Operators lean on and bump into the corners of a work tray at bench height, so each corner needs a cover that also keeps the tray's loose panel in place. Let the finished outer corner be the origin, with the tray extending toward -x and +y, and z = 0 on top of its frame. The frame is aluminium profile, 20 mm wide and 40 mm high, with its outer faces at x = -6 and y = 6 mm. A slot for M5 nuts runs along the top of the side profile at x = -16 mm. The panel lies on the frame, 10 mm thick, with its corner at x = -25, y = 4 mm. Nothing may stand more than 20 mm above the frame, and screw heads must lie below the surface. This hand of cover is needed 6,000 times a year.

A smooth hollow cover with sunk screws, at 6,000 a year, suits injection moulding, and ABS takes knocks well. The skirt and the cap's roof are 2.5 mm thick, and 1° of draft lets the cover leave the mould freely. The cap's other walls run from 2 mm round the wells to 2.9 mm along the edge at x = 0. At y = 0, a wall of 3.4 mm would cool late and might sink, so the hollow goes 0.8 mm further there and leaves 2.6 mm. Only between each well and the panel is the plastic up to 3.5 mm thick; it cools last and may sink a little.

The block measures 75 mm along both sides. A skirt reaches 33 mm down and hides most of the 40 mm profile, with about 3 mm of air between them. The outer corner is rounded to 5 mm for people who brush past. People also lean on the top edges, which would be sharp without a radius, so all of them are rounded to 0.8 mm, the wells' mouths too. The lip sets that size. It is 1.9 mm thick at its top, and its outer edge runs on round the cap: 1.5 mm there would leave less than 0.5 mm for the lip's inner edge.

Above the frame it is a cap 17 mm high and about 23 mm wide over the side profile, but only a lip along the other edge, 2.5 mm thick at its foot. Those two faces stand about 1 mm from the panel and keep it from sliding.

Screws go straight down into the slot at x = -16 mm. Each has a 9 mm well for its M5 head, with a 2.5 mm floor that rests on the profile. There are three such wells along the slot, and the outer two are used.

The part in build123d (millimetres):

```python
"""Right corner block."""

from types import SimpleNamespace as Sizes
from build123d import *

MOUNT_Z = 1100
CLEAR = {3: 3.4, 4: 4.5, 5: 5.5, 6: 6.6, 8: 9, 10: 11, 12: 13.5}
UP = (Align.CENTER, Align.CENTER, Align.MIN)
CUT = Mode.SUBTRACT
CASTOR = Sizes(d=75, w=25, h=100, trail=30, head=44, cup=5, t=2.5, king=12, stem=10, stem_l=15, long_stem=25, hub=29, axle=8, reach=122)
FLOOR = Sizes(t=15, half=[(126, -418), (190, -310), (260, -310), (388, -85), (339, 0), (305, 0), (138, 270), (194, 367), (62, 595)],
              castors=[(0, -340), (355, -80), (-355, -80), (126, 440), (-126, 440)], swivels=(-95, -118, -62, 150, 30),
              cable_holes=[(0, 0), (105, -28)], cable_hole=30, stud=(-110, 10))
DECK_Z = CASTOR.h + FLOOR.t
ARM_PLATE = Sizes(t=15, bore=36)
COLUMN = Sizes(w=90, pitch=45, core=10.2, thread=26, length=MOUNT_Z - ARM_PLATE.t - DECK_Z,
               void=[(42, 10.5), (35, 10.5), (31, 14), (19, 14), (14, 19), (14, 31), (10.5, 35), (10.5, 42)], corner_void=7.5)
TRAY = Sizes(half=315, front=COLUMN.w / 2, back=570, z=1005, inset=16, rail=(20, 40), core=4.2, thread=12, panel_t=10, panel_rim=16, holes=6, hole_pitch=40)
TRAY.cross = 2 * (TRAY.half - TRAY.inset) - TRAY.rail[0]
TRAY.side = TRAY.back - TRAY.front - 2 * TRAY.inset + TRAY.rail[0]
TRAY.rail_y = (TRAY.front + TRAY.inset, TRAY.back - TRAY.inset)
CORNER = Sizes(w=75, up=17, down=33, pad=24, wall=2.5, holes=(18, 38, 58), draft=1, shut_off=3, edge=0.8)


def lean_corner_ends():
    c = CORNER
    for end in (Pos(-c.w, 0, -c.down) * Rot(0, c.shut_off - 90, 0), Pos(0, c.w, -c.down) * Rot(c.shut_off - 90, 0, 0)):
        split(bisect_by=Plane(end), keep=Keep.BOTTOM)


def corner_skin():
    c = CORNER
    with BuildPart() as skin:
        with BuildSketch(Plane.XY.offset(-c.down)):
            with Locations((-c.w / 2, c.w / 2)):
                Rectangle(c.w, c.w)
            fillet(vertices().sort_by_distance((0, 0, 0))[0], 5)
        extrude(amount=c.up + c.down, taper=c.draft)
        lean_corner_ends()
        with Locations(Pos(-c.pad, c.wall + 0.6, 0) * Rot(c.draft, c.draft, 0)):  # the panel's corner lies here
            Box(2 * c.w, 2 * c.w, 2 * c.w, align=(Align.MAX, Align.MIN, Align.CENTER), mode=CUT)
        with Locations(*[(-TRAY.inset, y, c.wall) for y in c.holes]):
            Cone(4.5, 4.8, c.up, align=UP, mode=CUT)
        fillet(skin.edges().group_by(Axis.Z)[-1], c.edge)  # people lean on the top edges; the lip has no room for more
    return skin.part


def corner_room():
    c = CORNER
    with BuildPart() as room:
        with BuildSketch():
            with Locations((-c.pad / 2 - 0.5, c.w / 2 - 0.7)):
                RectangleRounded(c.pad - 2 * c.wall - 1, c.w - 2 * c.wall - 2.8, 2)
        extrude(amount=c.up - c.wall, taper=c.draft)
        with Locations(*[(-TRAY.inset, y, 0) for y in c.holes]):
            Cone(6.5, 6.8, c.up, align=UP, mode=CUT)
            Cylinder(CLEAR[5] / 2, c.wall, align=UP)
        with BuildSketch(Plane.XY.offset(-c.down)):
            with Locations((-c.wall - c.w / 2, c.wall + c.w / 2)):
                RectangleRounded(c.w, c.w, 2.5)
        extrude(amount=c.down, taper=c.draft)
        lean_corner_ends()
    return room.part


left = False

with BuildPart() as block:
    add(corner_skin())
    add(corner_room(), mode=CUT)
    if left:
        mirror(about=Plane.YZ, mode=Mode.REPLACE)

result = block.part
```
